Job: join a slim robot arm to its base plate, so that the arm can't turn and its end cap comes off by one screw.

Datum is the centre of the top face, z up. Below, the part fills a pocket 39 mm across and 5.5 mm deep, flush with its rim. Three M2 screws come up through the pocket's floor on a 26 mm circle, evenly spaced with one at x = 13, y = 0, and reach 3.1 mm into the part. They mustn't show on top.

Above sits the arm's end cap, with a flat face 13 mm across that bears out to 4.8 mm on its narrow side. The cap has an oblong pocket, 3.2 mm wide and 1.3 mm deep, with its end centres at x = 0 and x = 2. An M1.6 screw on the axis reaches down to z = −0.9. The arm pulls with up to 0.16 N m across the face. Dry indoor use; 20 a year.

I turn the disc from aluminium 6061-T6 bar, 38.94 mm across, so it drops into its pocket with 0.06 mm of play. The top is then milled away round an oblong key.

The key is 3.17 mm wide, which leaves 0.03 mm in the cap's pocket, and 1.2 mm high, so that the cap rests on its flat face and not on the key. The M1.6 thread runs through the key, 3 mm deep from its top, and the screw gets 2.1 mm of thread. At 0.16 N m it must hold 160 / 4.8 = 33 N, which is little for M1.6.

The three M2 holes are blind. They are drilled 4.2 mm deep from below, which leaves 1.3 mm under the top face, and tapped to 3.7 mm. The key's top edge has a 0.3 mm chamfer to lead it into the cap.

The model, in CadQuery:

```python
"""Base disc. Its top face is z = 0."""

import cadquery as cq

SLIP = 0.03  # play of the key, on its width; the disc has twice this on its diameter
LEAD_IN = 0.3
DISC_D, DISC_SEAM, DISC_T = 39, 0.2, 5.5
DISC_PCD, DISC_SCREWS = 26, 3
DISC_SCREW_D = 2
DISC_TAP_DRILL, DISC_TAP_DEPTH, DISC_DRILL_DEPTH = 1.6, 3.7, 4.2
KEY_W = 3.2
KEY_RUN = 2
KEY_H = 1.2
KEY_SCREW_D = 1.6
KEY_DRILL = 1.25
DISC_KEY_TAP, DISC_KEY_DRILL = 3, 4


def key(x, z):
    """The oblong key with its lead-in, whose screw stands at x."""
    width = KEY_W - SLIP
    return (
        cq.Workplane("XY", origin=(x + KEY_RUN / 2, 0, z))
        .slot2D(KEY_RUN + width, width)
        .extrude(KEY_H)
        .faces(">Z")
        .edges()
        .chamfer(LEAD_IN)
    )


disc = (
    cq.Workplane("XY")
    .circle((DISC_D - 2 * SLIP) / 2)
    .extrude(-DISC_T)
    .faces("<Z")
    .edges()
    .chamfer(LEAD_IN)
    .faces(">Z")
    .edges()
    .chamfer(DISC_SEAM)
    .union(key(0, 0))
)

disc = (
    disc.faces(">Z")
    .workplane(origin=(0, 0, KEY_H))
    .hole(KEY_DRILL, DISC_KEY_DRILL)
    .faces(">Z")
    .workplane(origin=(0, 0, KEY_H))
    .hole(KEY_SCREW_D, DISC_KEY_TAP)
)

disc = (
    disc.faces("<Z")
    .workplane(origin=(0, 0, -DISC_T))
    .polarArray(DISC_PCD / 2, 0, 360, DISC_SCREWS)
    .hole(DISC_TAP_DRILL, DISC_DRILL_DEPTH)
    .faces("<Z")
    .workplane(origin=(0, 0, -DISC_T))
    .polarArray(DISC_PCD / 2, 0, 360, DISC_SCREWS)
    .hole(DISC_SCREW_D, DISC_TAP_DEPTH)
)

result = disc
```
